- Counterweight that balances a drone camera on its tilt axis; two identical ones are stacked.
- Without them the camera is nose-heavy by about 480 g mm.
- Seat: two bosses 21 mm behind the tilt axis, with 2.2 mm screws at 15.2 mm either side of the lens axis and 2 mm above it. The stack builds forward from there, with 8 mm of depth free.
- In the middle stand a heat sink, 19 wide and 22 high, and a 20 mm square fan.
- Board posts, 3.8 mm across, stand 18 mm above and below the lens axis.
- The round housing and its screw posts leave a radius of 20.5 mm.
- Dry, warm air inside the camera.
- 40,000 a year.

The space is a thin ring round the heat sink, so the weight must be dense and cheap. Steel DC01, 2.5 mm thick, is stamped from strip and zinc-plated.

Each plate is a 40 mm disc with a 21 x 23 mm window, which clears the heat sink by 1 mm at the sides and 0.5 mm above and below, and also clears the fan. A notch at the top and a flat across the bottom, both 15.6 mm from the centre, pass the board posts. The flat also takes weight off the low side.

What remains is about 670 mm² x 2.5 mm x 7.85 g/cm³ = 13 g. Two plates have their centre 18.5 mm behind the axis and give 26 x 18.5 = 481 g mm, which is what the camera lacks.

The 2.5 mm holes leave about 3.4 mm of steel on both sides, more than the sheet's thickness, so the punch doesn't distort the edges. The plate is the same from either face, so it can't go in wrong way round.

The part in CadQuery (millimetres):

```python
"""Balance plate, lying flat: the origin is on the lens axis, and +y is up in the camera. The notch and the flat clear the video board's posts; the flat also lifts the plate's centre of mass, to 1.4 mm above that axis."""

import cadquery as cq

WEIGHT_D = 40
WEIGHT_T = 2.5
WEIGHT_WINDOW = (21, 23)
WEIGHT_NOTCH = (2.4, 15.6)
WEIGHT_SCREW, WEIGHT_HOLE = (15.2, 2), 2.5


def both(*spots):
    """The places and their mirror images across x = 0."""
    return [(s * x, *rest) for x, *rest in spots for s in (1, -1)]


(half, foot), r = WEIGHT_NOTCH, WEIGHT_D / 2
flat_on_xy = (True, True, False)

window = cq.Workplane("XY").box(*WEIGHT_WINDOW, WEIGHT_T, centered=flat_on_xy).edges("|Z").fillet(1)
notch = (
    cq.Workplane("XY", origin=(0, r, 0))
    .box(2 * half, 2 * (r - foot), WEIGHT_T, centered=flat_on_xy)
    .edges("|Z")
    .fillet(2)
)
flat = cq.Workplane("XY", origin=(0, -r, 0)).box(WEIGHT_D, 2 * (r - foot), WEIGHT_T, centered=flat_on_xy)

plate = (
    cq.Workplane("XY")
    .circle(r)
    .extrude(WEIGHT_T)
    .cut(window)
    .cut(notch)
    .cut(flat)
    .faces(">Z")
    .workplane(origin=(0, 0, WEIGHT_T))
    .pushPoints(both(WEIGHT_SCREW))
    .hole(WEIGHT_HOLE)
)

result = plate
```
